This part covers the belts, motors and boards on the lifting head of a tablet tester. Take x from the head plate's middle, y from its front edge and z from its top; the plate is 1,010 x 457 mm and 9.5 mm thick. Two ribs at x ±372 reach z 96.5 and have M4 threads at y 35 and 295. Two sockets at x ±326, y 385 reach z 102.5, and each takes an M20 cap through the cover. The tallest unit, a 56 mm square motor at x 0, y 318, reaches z 147. A console sits on the front, held from inside by 3 mm screws at x ±135, y 25 and 100, with its cables through a hole at x 0, y 40. Everything inside carries 24 V. Spills get wiped off the top; 150 covers are needed a year.

A large shell at 150 a year suits vacuum forming: one cheap mould, one ABS sheet, then trimming and drilling. The finished wall is 3 mm. Forming asks for draft and round edges, so front, back and ends lean by 3° and the hump by 6°, and the top edges have radii of 6 to 14 mm.

The rim is 1,040 mm long and 480 mm deep, and hangs past the plate's underside, so the plate's edge is hidden. The shell rests on the two ribs, with a 4.5 mm hole over each M4 thread. Between them a low field rises 6 mm, and its underside meets the sockets at z 102.5.

Only the motor needs more height. A hump 424 mm wide over the rear two thirds clears it by about 6 mm, and the rest of the cover stays low. The sockets get 21 mm holes, the console's cables one of 24 mm.

CAD program (FreeCAD, mm):

```python
"""Head cover. Here x is from the head plate's middle, but the plate's front edge lies at y 35 and its top at z 517.5."""

import math
import FreeCAD as App
import Part
from FreeCAD import Vector

UP = Vector(0, 0, 1)


def both(a):
    return (-a, a)


def grid(xs, ys):
    return [(x, y) for y in ys for x in xs]


CLEAR = {3: 3.4, 4: 4.5, 5: 5.5, 6: 6.6, 8: 9, 10: 11}
LIFT_Y = 420
LIFT_RODS = grid(both(326), [LIFT_Y])
COVER_Z, COVER_TOP, COVER_HALF, COVER_FRONT, COVER_BACK, COVER_DRAFT = 505, 617, 520, 25, 505, 3
COVER_SHOULDER = 584
COVER_TOP_HALF = 478
COVER_WALL = 3
PANEL_HALF, PANEL_Y, PANEL_TOP, PANEL_DRAFT = 362, (44, 486), 623, 30  # a low raised field, on which hump, console and caps stand
HUMP_HALF, HUMP_FRONT, HUMP_BACK, HUMP_TOP = 212, 165, 472, 674
RIB_X = 372
COVER_SCREWS = grid(both(RIB_X), (70, 330))
CONSOLE_SCREWS = grid(both(135), (60, 135))


def rounded_rectangle(half, front, back, r, z):
    """A wire at height z, from -half to half in x and from front to back in y, its corners rounded by r."""
    centres = [(half - r, back - r), (r - half, back - r), (r - half, front + r), (half - r, front + r)]
    arcs = [Part.makeCircle(r, Vector(x, y, z), UP, 90 * i, 90 * i + 90) for i, (x, y) in enumerate(centres)]
    edges = []
    for arc, following in zip(arcs, arcs[1:] + arcs[:1]):
        start = arc.valueAt(arc.LastParameter)
        end = following.valueAt(following.FirstParameter)
        edges += [arc, Part.makeLine(start, end)]
    return Part.Wire(edges)


def add_field(body, half, front, back, r, z, height, taper, top_r, foot_r):
    """Raises a tapered field from the flat at height z, and rounds its top edge and its foot."""
    lean = height * math.tan(math.radians(taper))
    field = Part.makeLoft([
        rounded_rectangle(half, front, back, r, z),
        rounded_rectangle(half - lean, front + lean, back - lean, r - lean, z + height),
    ], True, True)
    body = body.fuse(field).removeSplitter()
    body = body.makeFillet(top_r, [e for e in body.Edges if e.CenterOfMass.z > z + height - 0.01])
    foot = [
        e for e in body.Edges
        if abs(e.CenterOfMass.z - z) < 0.01
        and abs(e.CenterOfMass.x) < half + 1
        and front - 1 < e.CenterOfMass.y < back + 1
    ]
    return body.makeFillet(foot_r, foot)


def drill(points, z, d, depth):
    """Holes down from the points at height z."""
    return [Part.makeCylinder(d / 2, depth, Vector(x, y, z - depth)) for x, y in points]


def cover_body(inset, below=0):
    """The head cover with its hump as a solid, less the inset all round, and carried on below its rim."""
    slope, z = math.tan(math.radians(COVER_DRAFT)), COVER_Z - below
    shoulder = COVER_HALF - (COVER_SHOULDER - COVER_Z) * slope
    half = [(COVER_HALF + 40 * slope, COVER_Z - 40), (shoulder, COVER_SHOULDER), (COVER_TOP_HALF, COVER_TOP)]
    corners = [Vector(x, 0, h) for x, h in half + [(-x, h) for x, h in half[::-1]]]
    front = Part.Face(Part.makePolygon(corners + corners[:1]))
    if inset:
        front = front.makeOffset2D(-inset, 2)
    body = front.extrude(Vector(0, COVER_BACK + 20, 0))
    long_edges = [
        e for e in body.Edges
        if abs(e.CenterOfMass.y - (COVER_BACK + 20) / 2) < 0.01 and e.CenterOfMass.z > COVER_Z
    ]
    body = body.makeFillet(14 - inset, long_edges)

    lean = [(COVER_FRONT + inset + (h - COVER_Z) * slope, h) for h in (z, COVER_TOP + 10)]
    lean += [(COVER_FRONT + COVER_BACK - y, h) for y, h in lean[::-1]]
    corners = [Vector(-600, y, h) for y, h in lean]
    side_view = Part.Face(Part.makePolygon(corners + corners[:1]))
    body = body.common(side_view.extrude(Vector(1200, 0, 0))).removeSplitter()
    ends = sorted(body.Faces, key=lambda f: f.CenterOfMass.y)
    body = body.makeFillet(8 - inset, [e for face in (ends[0], ends[-1]) for e in face.Edges if e.CenterOfMass.z > z + 1])

    side = inset * math.tan(math.radians(45 - PANEL_DRAFT / 2))
    body = add_field(body, PANEL_HALF - side, PANEL_Y[0] + side, PANEL_Y[1] - side, 16 - side,
                     COVER_TOP - inset, PANEL_TOP - COVER_TOP, PANEL_DRAFT, 6 - inset, 3 + inset)
    return add_field(body, HUMP_HALF - inset, HUMP_FRONT + inset, HUMP_BACK - inset, 24 - inset,
                     PANEL_TOP - inset, HUMP_TOP - PANEL_TOP, 6, 12 - inset, 4 + inset)


cover = cover_body(0).cut(cover_body(COVER_WALL, 1))
holes = drill(COVER_SCREWS, COVER_TOP + 1, CLEAR[4], COVER_WALL + 2)
for points, d in ((LIFT_RODS, 21), (CONSOLE_SCREWS, CLEAR[3]), ([(0, 75)], 24)):
    holes += drill(points, PANEL_TOP + 1, d, COVER_WALL + 2)

result = cover.cut(holes).removeSplitter()
Part.show(result)
```
